Drilling depth is read on the front of a drilling machine's head, where a pointer moves 120 mm straight down with the quill, and reading to 1 mm by eye is enough. The pointer is 1.5 mm thick, passes 1.9 mm in front of the head's flat face and ends 26 mm to the left of the depth rod that carries it; nuts on the rod sweep a radius of 12.5 mm, and the face is free from there to 65 mm left of the rod. Chips and cutting oil land on the scale and are wiped off, and 300 are needed a year.

A mark every 2 mm lets the eye judge 1 mm. The 120 mm stroke then takes 61 marks, 5 mm long, or 9 mm at every 10 mm to help with counting. They start at the edge nearest the rod. With that edge 22 mm from the rod, the pointer covers 4 mm of each mark and the rest shows beyond its tip.

The plate is 1 mm aluminium, cut by laser. It leaves 0.9 mm to the pointer; a 2 mm plate would touch it. The marks are 0.5 mm wide and 0.2 mm deep, so they last when the plate is wiped, which a printed scale would not do for long among chips.

It measures 20 x 136 mm, with 8 mm of blank plate beyond the first and last marks. There is no load on it, so it needs no screw holes and is glued to the head.

The model, in build123d:

```python
"""Depth scale."""

from build123d import *

TICK_WIDTH = 0.5
TICK_DEPTH = 0.2
QUILL_STROKE = 120
DEPTH_SCALE_HALF, DEPTH_TICKS = 10, ((2, 5), (10, 9))  # spacing and length
ADD = Mode.ADD
CUT = Mode.SUBTRACT


def block(x, y, z, mode=ADD):
    """A box between limits; one number is a half width."""
    spans = [(-s, s) if isinstance(s, (int, float)) else s for s in (x, y, z)]
    with Locations(tuple(sum(s) / 2 for s in spans)):
        Box(*(abs(b - a) for a, b in spans), mode=mode)


with BuildPart() as rule:
    block(DEPTH_SCALE_HALF, QUILL_STROKE / 2 + 8, (0, 1))
    for step, length in DEPTH_TICKS:
        with GridLocations(0, step, 1, QUILL_STROKE // step + 1):
            block((DEPTH_SCALE_HALF - length, DEPTH_SCALE_HALF), TICK_WIDTH / 2, (1 - TICK_DEPTH, 1), CUT)

result = rule.part
```
